- Closes the lower end of a steel table leg and stands on the patio or floor without scratching it.
- Datum: the leg's axis and the flat end of its tube.
- The tube is 20 mm across outside. Its bore is 16 mm for the first 10 mm and widens above that; paint may take up to 0.2 mm off the bore.
- The leg's axis leans 11° from upright.
- Load: 230 N pressing the tube's end down, with sideways scraping when the table is pushed.
- Condensation runs down inside the leg and must get out.
- It must stay in when the table is lifted, with no glue or tool.
- Sun, frost and standing water.
- 40,000 a year.

Black high-density polyethylene suits this: it is soft on floors, takes up almost no water, and the black pigment resists sunlight. At this number it is injection moulded in a plain two-plate mould, parted at the shoulder.

The underside is a dome of 11 mm radius, so at an 11° lean the floor still meets a round face, 2 mm off the axis. The 18 mm shoulder carries the tube's end on about 49 mm², or 230 / 49 = 4.7 MPa.

Ten lengthwise ribs on a 15 mm stem measure 16.4 mm across and crush into the bore, which forgives the paint's thickness. Their last 3 mm slims down as a lead-in. Water passes between the ribs and leaves through two notches in the shoulder. The stem is cored to a wall of 1.5 to 2 mm, with 4 mm left under the core for wear. The core opens upward and may keep about 1.4 ml of water, which does polyethylene no harm.

The model, in FreeCAD:

```python
"""Foot cap."""

import FreeCAD as App
import Part
from FreeCAD import Vector
from math import radians, sqrt, tan

TIP_BORE = 16
CAP_D, CAP_H = 18, 7.5
DOME_R = 11
CAP_WALL = 4  # of the dome
STEM_D, STEM_L = 15, 12
STEM_BORE, STEM_FILLET = 11.5, 0.4
RIBS, RIB_R = 10, 1.2  # half-round crush ribs along the stem
RIB_GRIP = 0.4  # on the diameter, over the bare bore of the leg's tip
RIB_LEAD, RIB_TIP_R = 3, 0.2  # lead-in
RIB_DRAFT = 0.5
DRAIN_W, DRAIN_H = 2, 0.8  # two notches in the shoulder let out what runs down between the ribs
DRAFT = 1  # for the mould

ORIGIN = Vector(0, 0, 0)
AXIS = Vector(0, 0, 1)


def cap_dome():
    """Under z = 0, where its shoulder bears on the leg's tip."""
    band = CAP_H - DOME_R + sqrt(DOME_R**2 - (CAP_D / 2) ** 2)
    dome_edge = Vector(CAP_D / 2 - band * tan(radians(DRAFT)), 0, -band)
    bottom = Vector(0, 0, -CAP_H)
    shoulder = Vector(CAP_D / 2, 0, 0)

    chord = dome_edge - bottom
    sagitta = DOME_R - sqrt(DOME_R**2 - (chord.Length / 2) ** 2)
    outward = Vector(chord.z, 0, -chord.x).normalize()
    arc_middle = (bottom + dome_edge) * 0.5 + outward * sagitta

    profile = Part.Wire([
        Part.Arc(bottom, arc_middle, dome_edge).toShape(),
        Part.LineSegment(dome_edge, shoulder).toShape(),
        Part.LineSegment(shoulder, ORIGIN).toShape(),
        Part.LineSegment(ORIGIN, bottom).toShape(),
    ])
    return Part.Face(profile).revolve(ORIGIN, AXIS, 360)


def cap_rib():
    grip_l = STEM_L - RIB_LEAD
    profile = Part.makePolygon([
        Vector(0, 0, 0),
        Vector(RIB_R, 0, 0),
        Vector(RIB_R - grip_l * tan(radians(RIB_DRAFT)), 0, grip_l),
        Vector(RIB_TIP_R, 0, STEM_L),
        Vector(0, 0, STEM_L),
        Vector(0, 0, 0),
    ])
    return Part.Face(profile).revolve(ORIGIN, AXIS, 360)


stem = Part.makeCone(STEM_D / 2, STEM_D / 2 - STEM_L * tan(radians(DRAFT)), STEM_L)
cap = cap_dome().fuse(stem)
stem_foot = [
    e for e in cap.Edges
    if not e.Degenerated
    and isinstance(e.Curve, Part.Circle)
    and abs(e.Curve.Radius - STEM_D / 2) < 1e-4
]
cap = cap.makeFillet(STEM_FILLET, stem_foot)

drain = Part.makeBox(
    CAP_D - STEM_D, DRAIN_W, 2 * DRAIN_H,
    Vector(CAP_D / 2 - (CAP_D - STEM_D) / 2, -DRAIN_W / 2, -DRAIN_H),
)
for angle in (90, 270):
    cap = cap.cut(drain.rotated(ORIGIN, AXIS, angle))

rib = cap_rib().translated(Vector((TIP_BORE + RIB_GRIP) / 2 - RIB_R, 0, 0))
ribs = [rib.rotated(ORIGIN, AXIS, i * 360 / RIBS) for i in range(RIBS)]
cap = cap.multiFuse(ribs).removeSplitter()

bore_l = STEM_L + CAP_H - CAP_WALL
bore = Part.makeCone(
    STEM_BORE / 2 - bore_l * tan(radians(DRAFT)), STEM_BORE / 2, bore_l,
    Vector(0, 0, STEM_L - bore_l),
)
bore_end = min(bore.Faces, key=lambda f: f.CenterOfMass.z)
bore = bore.makeFillet(CAP_WALL / 2, bore_end.Edges)

result = cap.cut(bore)
Part.show(result)
```
